A servo motor's power cable leaves through an arched opening in the front wall of a plastic hood. This piece seals the cable there and keeps sharp bends away from the wall. It is already on the cable when the hood comes down over it.

From the point on the gasket below the cable, in the wall's front face:
- cable: 5.5 across, centre 4.2 up, running forward
- opening: a half round 7.8 wide, on straight legs that spread to 7.95 at the gasket, open at the bottom; the wall is 1.5 thick
- gasket: flat, under the whole piece and 2 in front of the wall
- a crimped ferrule on the cable begins 2.4 behind the front face
- the piece must not be pulled out or pushed in
- IP65, oil mist

Yearly need: 20,000.

The hood closes from above, so the seal has to be an arch with a flat foot that it can slide over. NBR is moulded in one piece; it stands the oil and is soft enough for the collar to strip from the mould.

The neck in the wall is 8.1 mm wide, 0.15 mm more than the opening on each side at the half round and 0.08 mm more at the gasket, and the foot reaches 0.15 mm into the gasket. The 5.3 mm bore stretches over the 5.5 mm cable. Beside the cable the rubber goes from 1.4 to 1.15 mm, a squeeze of 18 %.

In front, a nose 10 mm wide and 2 mm long covers the opening's edge and supports the cable where it bends. Behind the wall a collar 8.8 mm wide and 0.8 mm thick stops the piece being pulled out, as the nose stops it being pushed in. Neck and collar together take 2.3 mm and end 0.1 mm before the ferrule.

The part in build123d (millimetres):

```python
"""Power grommet. The nose, a neck that the hood's front wall squeezes, and a collar behind it. Origin: on the gasket, in the hood's front face."""

import math
from build123d import *

GROMMET_BORE = 5.3
HOOD_EDGE_R = 0.5
HOOD_WALL = 1.5
NOSE_W, NOSE_L, NOSE_Z = 10, 2, 4.2
GROMMET_W, GROMMET_SQUEEZE, GROMMET_COLLAR_W, GROMMET_COLLAR_T = 7.8, 0.15, 8.8, 0.8
BACK, FORWARD = (0, 1, 0), (0, -1, 0)


def tan(degrees):
    return math.tan(math.radians(degrees))


def across(y=0):
    """The plane square to the cable at y, seen from the front: x to the right, y up."""
    return Plane.XZ.offset(-y)


def arch(width, y, draft=0, floor=0):
    """An outline across the lead: a half round on two legs."""
    r, spread = width / 2, (NOSE_Z - floor) * tan(draft)
    with BuildSketch(across(y)) as sketch:
        with BuildLine():
            Polyline((-r, NOSE_Z), (-r - spread, floor), (r + spread, floor), (r, NOSE_Z))
            ThreePointArc((r, NOSE_Z), (0, NOSE_Z + r), (-r, NOSE_Z))
        make_face()
    return sketch.sketch


with BuildPart() as grommet:
    extrude(arch(NOSE_W, 0, floor=-GROMMET_SQUEEZE), NOSE_L, dir=FORWARD)
    fillet([e for e in grommet.faces().sort_by(Axis.Y)[0].edges() if e.center().Z > 1], HOOD_EDGE_R)
    extrude(arch(GROMMET_W + 2 * GROMMET_SQUEEZE, 0, floor=-GROMMET_SQUEEZE), HOOD_WALL, dir=BACK)
    extrude(arch(GROMMET_COLLAR_W, HOOD_WALL, floor=-GROMMET_SQUEEZE), GROMMET_COLLAR_T, dir=BACK)
    with Locations(across(-NOSE_L)), Locations((0, NOSE_Z)):
        Hole(GROMMET_BORE / 2, NOSE_L + HOOD_WALL + GROMMET_COLLAR_T)

result = grommet.part
```
